Fingers must not reach the gear mesh of a robot's front wheel drive. Design the guard that closes it off.

The datum is the wheel axle where it crosses the side plate's outer face. The gear is 57 mm over its tips and lies 1 to 10 mm off the plate. The pinion is 24 mm over its tips, centred 38.2 mm above the axle and 4.7 toward the nose; its hub and shaft end 18 mm off the plate. A bearing housing reaches 27 mm from the axle, between 11 and 21 mm off the plate.

A sheet cover stands over the axle. It is 82 mm wide inside, 21 deep and 68 high, centred on the axle and open at top and bottom. Two M4 screws come through the plate from behind, 22 mm below the axle and 30 to each side. The loads are a push of the hand and some grease. We build five a year.

The cover is open at both ends and the pinion stands partly above it, so the guard has to wrap both gears by itself. I mill it from acetal plate: it is light, unharmed by grease, and needs no mould for five pieces.

It is 20.5 mm thick, which leaves 0.5 mm under the cover's face. Two round pockets follow the gears, 30 and 13.5 mm in radius, 1.5 mm clear of the tips. The large pocket goes right through, because the bearing housing reaches into it; at 27 mm the housing clears the wall by 3. Most of the pinion has no cover in front of it, so its pocket keeps a 1.5 mm floor on the outside, 1 mm beyond the shaft's end.

The wall round the pockets is 3.5 mm. Two ears of 12 mm take the M4 screws in blind threads 10 mm deep, so no screw head shows outside. The ears reach 36 mm to each side of the axle, inside the cover's 41.

The part in CadQuery (millimetres):

```python
"""Gear guard. It wraps both gears and keeps fingers out of the mesh; its top lies on the side plate.

The origin is on the axle, 20.5 mm out from the plate; x runs away from the nose, y down, and z toward the plate.
"""

import math
import cadquery as cq


def sin(degrees):
    return math.sin(math.radians(degrees))


def cos(degrees):
    return math.cos(math.radians(degrees))


def polar(centre, radius, angle):
    return (centre[0] + radius * cos(angle), centre[1] + radius * sin(angle))


NEAR, FAR = -1, 1
SIDES = (NEAR, FAR)
PITCH = {3: 0.5, 4: 0.7, 5: 0.8, 6: 1, 8: 1.25, 10: 1.5, 12: 1.75, 16: 2}  # ISO coarse
AXLE_Z = 26
FRONT = (178, AXLE_Z)
MODULE = 1
PINION_TEETH = 22
GEAR_TEETH = 55
MESH_ANGLE = 97
PINION = polar(FRONT, MODULE * (PINION_TEETH + GEAR_TEETH) / 2, MESH_ANGLE)
GUARD_T, GUARD_FLOOR, GUARD_WALL, GUARD_GAP, GUARD_EAR_D = 20.5, 1.5, 3.5, 1.5, 12
GUARD_SCREWS = [(s * 30, -22) for s in SIDES]
SCREW_D, SCREW_DEPTH = 4, 10


def belt(circles):
    """The outline of a belt round the circles (x, y, radius), counter-clockwise."""
    ways = [math.degrees(math.atan2(b[1] - a[1], b[0] - a[0]) - math.acos((a[2] - b[2]) / math.dist(a[:2], b[:2])))
            for a, b in zip(circles, circles[1:] + circles[:1])]
    outline = cq.Workplane("XY")
    for k, (x, y, r) in enumerate(circles):
        start = polar((x, y), r, ways[k - 1])
        middle = polar((x, y), r, ways[k - 1] + (ways[k] - ways[k - 1]) % 360 / 2)
        end = polar((x, y), r, ways[k])
        outline = outline.lineTo(*start) if k else outline.moveTo(*start)
        outline = outline.threePointArc(middle, end)
    return outline.close()


GUARD_POCKETS = [(*centre, MODULE * (teeth + 2) / 2 + GUARD_GAP) for centre, teeth in (
    ((0, 0), GEAR_TEETH), ((PINION[0] - FRONT[0], FRONT[1] - PINION[1]), PINION_TEETH))]
GUARD_HOLES = [(x, -z) for x, z in GUARD_SCREWS]


def guard_outline():
    gear, pinion = [(x, y, r + GUARD_WALL) for x, y, r in GUARD_POCKETS]
    left, right = [(*hole, GUARD_EAR_D / 2) for hole in GUARD_HOLES]
    return belt([right, gear, left, gear, pinion, gear])


part = guard_outline().extrude(GUARD_T).faces(">Z").workplane(origin=(0, 0, GUARD_T))
for (x, y, r), floor in zip(GUARD_POCKETS, (0, GUARD_FLOOR)):
    part = part.pushPoints([(x, y)]).hole(2 * r, GUARD_T - floor)

# tapped holes, with the tap drill running two threads deeper
lead = PITCH[SCREW_D]
result = (
    part
    .pushPoints(GUARD_HOLES).hole(SCREW_D, SCREW_DEPTH)
    .pushPoints(GUARD_HOLES).hole(SCREW_D - lead, SCREW_DEPTH + 2 * lead)
)
```
